An intermediate gear in a robot's wrist turns on a fixed pin.

Datum: face of the iron housing, z toward the gear, mm.

- The pin stands in a reamed Ø14 hole, 18 deep and open at the back. It must not come loose or turn.
- The gear's ball bearing is a 6202, 15 × 35 × 11, from z = 8 to z = 19. Only its inner ring may be touched; the part that turns begins at Ø21.5.
- An M6 × 12 screw with a 1.6 washer clamps the inner ring from the free end.
- The gear meshes on two opposite sides. At peak torque each mesh pushes 882 N the same way, with its middle at z = 14.
- It runs in grease.
- 500 a year.

Both meshes push the same way, so the pin takes 1,764 N as a cantilever. At the housing's face, 14 mm below the teeth's middle, that is 24.7 N m. A 14 mm shank sees about 92 MPa, well within C45.

I turn the pin in one piece. The shank is 14.03 mm across and 18 mm long; the 0.03 mm of interference holds it in the hole without a key. Above it a collar, 21 mm across and 8 mm high, sits on the housing and stops the pin at depth. It also lifts the bearing to its place, and it is just small enough to touch nothing but the inner ring.

The 15 mm journal is 10.7 mm long, 0.3 mm shorter than the bearing. The washer therefore presses on the ring and not on the pin's end. The M6 thread is 12 mm deep, so the screw cannot bottom before it clamps.

The model, in OpenSCAD:

```openscad
// Idler pin, along z; the housing's face, the brief's z = 0, lies here at z = 72.

$fn = 96;

TIGHT = 0.03;  // of a press fit
LEAD = 0.8;  // lead-in chamfer

SIDE_IN = 54;
SIDE_FLOOR = 72;

// M6 socket screw in the pin's end
IDLER_BOLT_D = 6;
IDLER_BOLT_PITCH = 1;
IDLER_BOLT_LENGTH = 12;
IDLER_BOLT_GRIP = 1.9;
IDLER_BOLT_LEVEL = 90.7;

IDLER_HOLE_D = 14;

COLLAR_R = 10.5;
COLLAR_TOP = 80;
JOURNAL_R = 7.5;
JOURNAL_CHAMFER = 0.5;

eps = 0.01;

// A tapped hole sunk from z = 0, with its core drilled two pitches deeper.
module tapped(d, pitch, depth) {
    translate([0, 0, -depth])
        cylinder(d = d, h = depth + eps);
    translate([0, 0, -depth - 2 * pitch])
        cylinder(d = d - pitch, h = depth + 2 * pitch + eps);
}

module idler_pin() {
    press_r = (IDLER_HOLE_D + TIGHT) / 2;
    thread_depth = ceil(IDLER_BOLT_LENGTH - IDLER_BOLT_GRIP + 1.6 * IDLER_BOLT_PITCH);

    difference() {
        rotate_extrude()
            polygon([
                [0, SIDE_IN],
                [press_r - LEAD, SIDE_IN],
                [press_r, SIDE_IN + LEAD],
                [press_r, SIDE_FLOOR],
                [COLLAR_R, SIDE_FLOOR],
                [COLLAR_R, COLLAR_TOP],
                [JOURNAL_R, COLLAR_TOP],
                [JOURNAL_R, IDLER_BOLT_LEVEL - JOURNAL_CHAMFER],
                [JOURNAL_R - JOURNAL_CHAMFER, IDLER_BOLT_LEVEL],
                [0, IDLER_BOLT_LEVEL]
            ]);
        translate([0, 0, IDLER_BOLT_LEVEL])
            tapped(IDLER_BOLT_D, IDLER_BOLT_PITCH, thread_depth);
    }
}

idler_pin();
```
